On the rear edge of a snow robot sits a small plastic box for wheel-sensor wiring and a radio antenna. You design its lower half.

Datum: the box's middle on the metal strip that carries it, with x to the robot's right and y forward along the strip. The strip falls 4 degrees to the rear and has M4 nuts at (±72, ±16) mm. The deck's edge is 30 mm ahead, and cable slots begin 125 mm to each side.

The upper half is 132 × 54 mm outside with 2.5 mm walls. The underside of its roof is 32.5 mm above its rim. It is held by two M3 × 8 thumb screws through the roof at (20, ±20), and stands on a foam ring, 2 mm thick, which should be squeezed to 1.4 mm and no further. The board and plugs lift off with it.

Rain, salt, sunlight and -20 °C. Some water will condense inside and must get out. 60 a year.

Sunlight and the small number point to printed ASA. The base prints standing on its floor without supports.

It is a tray of 156 × 54 mm and 12.5 mm high. The ends reach past the upper half, so the four M4 screws stand outside the seal and their holes don't lead into the box. The two thumb screws do pass the roof inside the seal: each needs a 1 mm rubber washer under its head, or rain creeps in along it. The screw then still reaches 4.5 mm into its post, enough for a 4 mm insert. The tray has a 3 mm floor and 2.5 mm side walls, which carry the foam ring.

Two 8 mm posts rise from the floor to the thumb screws and take M3 threaded inserts in their tops. They end 46.4 mm above the strip, exactly where the roof's underside lies with the foam at 1.4 mm. The roof lands on them, so a hard turn of the screws cannot crush the seal.

But both posts stand 20 mm to the right of the ring's middle, where the foam's push acts, and they are too slender to hold the upper half level. On these two alone it tips: the foam is squeezed only to about 1.8 mm at the left end, and to about 1.2 mm at the right. So a third post stands at (58, 19), 8 mm thick and 46.4 mm high like the others but without a screw. The roof lands on it too, which stops the right end from sinking and so keeps the left end down.

A 3 mm drain leaves through the rear wall just above the floor, at the low side of the slope. A shallow line runs round the outside, and the bottom edge is chamfered 1 mm.

The part in FreeCAD (millimetres):

```python
"""Box base."""

import FreeCAD as App
import Part
from FreeCAD import Vector

Y = Vector(0, 1, 0)
Z = Vector(0, 0, 1)
CLEAR = {3: 3.4, 4: 4.5, 5: 5.5, 6: 6.6, 8: 9, 10: 10.5}
BOX_L, BOX_W, BOX_BASE, COVER_L, COVER_H, COVER_WALL = 156, 54, 12.5, 132, 35, 2.5
SEAM_DEEP = 0.5
COVER_Z = BOX_BASE + 1.4
BOX_BOLTS = [(x, y) for x in (-72, 72) for y in (-16, 16)]
BOX_POSTS = ((20, -20), (20, 20))
REST_POST = (58, 19)  # without a screw; it keeps the roof level


def block(x0, x1, y0, y1, z0, z1, r):
    """A box with its upright edges rounded."""
    box = Part.makeBox(x1 - x0, y1 - y0, z1 - z0, Vector(x0, y0, z0))
    upright = [e for e in box.Edges if abs(e.Vertexes[0].Z - e.Vertexes[-1].Z) > 1e-6]
    return box.makeFillet(r, upright)


def chamfer_rim(shape, z, size):
    """Chamfers all edges that lie at height z."""
    rim = [e for e in shape.Edges if all(abs(v.Z - z) < 1e-6 for v in e.Vertexes)]
    return shape.makeChamfer(size, rim)


def rods(d, points, way, length):
    return [Part.makeCylinder(d / 2, length, point, way) for point in points]


def level(points, z=0):
    return [Vector(x, y, z) for x, y in points]


l, w, seam = BOX_L / 2, BOX_W / 2, 7

# the two chamfers that meet at the seam form a V groove
lower = block(-l, l, -w, w, 0, seam, 6)
lower = chamfer_rim(lower, seam, SEAM_DEEP)
lower = chamfer_rim(lower, 0, 1)
upper = block(-l, l, -w, w, seam, BOX_BASE, 6)
upper = chamfer_rim(upper, seam, SEAM_DEEP)
part = lower.fuse(upper).removeSplitter()

part = part.cut(block(COVER_WALL - COVER_L / 2, COVER_L / 2 - COVER_WALL, COVER_WALL - BOX_W / 2, BOX_W / 2 - COVER_WALL, 3, BOX_BASE, 3))
part = part.multiFuse(rods(8, level([*BOX_POSTS, REST_POST]), Z, COVER_Z + COVER_H - COVER_WALL)).removeSplitter()

holes = rods(3, [Vector(-45, -BOX_W / 2, 4.6)], Y, COVER_WALL)  # drain at the low side
holes += rods(4, level(BOX_POSTS, COVER_Z + COVER_H - COVER_WALL), Vector(0, 0, -1), 8)
holes += rods(CLEAR[4], level(BOX_BOLTS), Z, BOX_BASE)
for hole in holes:
    part = part.cut(hole)

result = part.removeSplitter()
Part.show(result)
```
